The rear right leg of a spraying drone's landing skid joins the ground runner to a level rail under the body, and both joints are welded. Runner and rail are tubes 25 mm wide and 12 mm high, the rail level and the runner with its width square to the skid's plane; from the corner where the centre lines of the runner's and leg's outer faces meet, the leg leans 19° forward in the skid's plane, that plane leans 17° inward, and the rail's underside is 394 mm higher. A cross brace meets its inner face 314 mm up the leg with two M4 threads 11 mm apart along it, screwed from outside; a 3 g landing puts 243 N on the foot, and 60 are needed a year.

Welding to tubes 25 mm wide suggests the same section, so I saw the leg from 25 x 12 x 1.2 mm 6061 tube. All its shape is in two cuts and four holes.

The lower end is mitred at 54.5°, half of 90° + 19°, so leg and runner meet face to face. The upper end is cut at 19° one way and 17.9° the other and lies flat under the rail. The leg is about 430 mm long on its centre line.

The 25 mm side lies square to the skid's plane, the way the splay bends the leg. At the lower brace hole the foot stands 85 mm further out, so 243 N gives 21 N m, about 60 MPa with the holes taken off. The lean would bend the leg across its 12 mm side too, but in a level landing the runner takes that as a pull of about 80 N, for it ties the foot to that of the front leg, which leans back.

Screws right through a thin tube would crush it. The inner wall has 4.5 mm holes for M4, and the outer wall 7.2 mm holes that admit 7 mm spacer sleeves. The sleeves press the inner wall alone against the brace.

CAD program (OpenSCAD, mm):

```openscad
// Rear right leg.
//
// z runs up the leg's centre line, x forward in the skid's plane and y inward;
// the corner of runner and leg lies at x = -6, y = z = 0.

$fn = 96;

BELLY = 410;
SPLAY = 17;
LEG_LEAN = 19;
BAR_T = 12;
BAR_W = 25;
BAR_WALL = 1.2;
BRACE_AT = 314;
BRACE_PITCH = 11;
CRUSH_HOLE = 7.2;
FOOT_Z = BAR_W / 2 * sin(SPLAY);
CLEAR_M4 = 4.5;
SIGNS = [-1, 1];
eps = 1;

CORNER_MITRE = (90 + LEG_LEAN) / 2;
CORNER_SET = BAR_T / 2 * tan(CORNER_MITRE);
BRACE_HOLES = [for (s = SIGNS) BRACE_AT + s * BRACE_PITCH / 2];

// each end: height on the centre line, mitre, bevel
LEG_TOP = (BELLY - BAR_T - FOOT_Z) / cos(SPLAY) / cos(LEG_LEAN) + BAR_T / 2 * tan(LEG_LEAN);
LEG_ENDS = [
    [CORNER_SET, CORNER_MITRE, 0],
    [LEG_TOP, LEG_LEAN, atan(tan(SPLAY) / cos(LEG_LEAN))]
];

// waste beyond a slanted saw cut: side -1 below it, 1 above it
module offcut(w, h, end, side) {
    depth = 2 * (w + h);
    multmatrix([
        [1, 0, 0, 0],
        [0, 1, 0, 0],
        [tan(end[1]), tan(end[2]), 1, end[0]],
        [0, 0, 0, 1]
    ])
        translate([0, 0, side * depth / 2])
            cube([w + 2 * eps, h + 2 * eps, depth], center = true);
}

module sawn(w, h, wall, ends) {
    difference() {
        translate([0, 0, ends[0][0] - w - h])
            linear_extrude(height = ends[1][0] - ends[0][0] + 2 * (w + h))
                difference() {
                    square([w, h], center = true);
                    square([w - 2 * wall, h - 2 * wall], center = true);
                }
        offcut(w, h, ends[0], -1);
        offcut(w, h, ends[1], 1);
    }
}

difference() {
    sawn(BAR_T, BAR_W, BAR_WALL, LEG_ENDS);
    for (z = BRACE_HOLES)
        translate([0, 0, z]) {
            rotate([-90, 0, 0]) cylinder(d = CLEAR_M4, h = BAR_W);
            rotate([90, 0, 0]) cylinder(d = CRUSH_HOLE, h = BAR_W);
        }
}
```
